Hold a 6.4 kg sealed battery, 181 mm long, 76 mm wide and 167 mm high, on its tray in a slope mower that works on 55° and takes knocks of 5 g. The strap crosses the battery's width at mid-length and fastens down on the tray's top face, the datum, over one M6 thread on either side, 52 mm from the battery's centre line; the live poles are 16 mm across, stand 70 mm from mid-length, and nothing metal may come within 30 mm of them. The battery's edges have 2 mm chamfers, the surroundings are damp and oily, and the yearly number is 300.

At 5 g the battery lifts with 6.4 × 9.81 × 5 = 314 N, half of it at each foot. A knock across the width is worse: the same force acts 83.5 mm up and tips the battery over its lower edge, 76 mm from the far leg, so that leg's foot alone holds 314 × 83.5 / 76 = 345 N. The screw stands 12 mm outside the strap's leg and its head is 10 mm across, so the foot bends at the head's edge, where the hole doesn't yet weaken it. The pull runs along the middle of the leg's 2 mm sheet, 8 mm from that edge, which makes 345 N × 8 mm = 2.8 N m. A strip 30 mm wide and 2 mm thick has a modulus of 20 mm³, which gives 138 MPa. Mild steel S235 yields at 235 MPa and is strong enough; it is laser-cut, bent and painted.

Four bends of 2 mm inside radius make a hat that fits the battery closely, 76 mm wide and 167 mm high inside. The upper bends clear the battery's chamfered edges, so the strap lies flat on top.

At 30 mm the strip ends 47 mm from the poles, so it can't bridge them. Feet that point outward let both screws be driven from above.

CAD program (OpenSCAD, mm):

```openscad
// Battery strap.

$fn = 96;

BATTERY_SIZE = [181, 76, 167];
CLEAR_M6 = 6.6;

STRAP_W = 30;
BATTERY_SCREWS = [for (hand = [1, -1]) [0, hand * (BATTERY_SIZE[1] / 2 + 14), 2]];

side = BATTERY_SIZE[1] / 2 + 1;
top = BATTERY_SIZE[2] + 1;
foot = BATTERY_SIZE[1] / 2 + 24;

function unit(v) = v / norm(v);
function left(angle) = [-sin(angle), cos(angle)];
function heading(a, b) = atan2(b[1] - a[1], b[0] - a[0]);
function reversed(v) = [for (i = [len(v) - 1 : -1 : 0]) v[i]];

// The round at b on the way from a to c, moved to the left by shift.
function corner(a, b, c, radius, shift) =
    let (
        into = unit(b - a),
        out = unit(c - b),
        turn = atan2(cross(into, out), into * out),
        centre = b + unit(out - into) * radius / cos(turn / 2),
        reach = shift - sign(turn) * radius,
        steps = ceil($fn * abs(turn) / 360)
    )
    [for (i = [0 : steps]) centre + reach * left(heading(a, b) + turn * i / steps)];

// One side of a bent sheet: the line through the points, moved to the left by shift.
function sheet_side(points, radius, shift) =
    let (last = len(points) - 1)
    concat(
        [points[0] + shift * left(heading(points[0], points[1]))],
        [for (i = [1 : last - 1])
            each corner(points[i - 1], points[i], points[i + 1], radius, shift)],
        [points[last] + shift * left(heading(points[last - 1], points[last]))]
    );

// Section of a bent sheet whose middle runs through the points; radius is the inside one.
module bent(points, t, radius) {
    polygon(concat(
        sheet_side(points, radius + t / 2, t / 2),
        reversed(sheet_side(points, radius + t / 2, -t / 2))
    ));
}

// A hole at each place, against its z axis.
module drill(places, diameter, depth) {
    for (place = places)
        translate(place - [0, 0, depth])
            cylinder(d = diameter, h = depth + 1);
}

difference() {
    rotate([90, 0, 90])
        linear_extrude(STRAP_W, center = true)
            bent([[-foot, 1], [-side, 1], [-side, top], [side, top], [side, 1], [foot, 1]], 2, 2);
    drill(BATTERY_SCREWS, CLEAR_M6, 3);
}
```
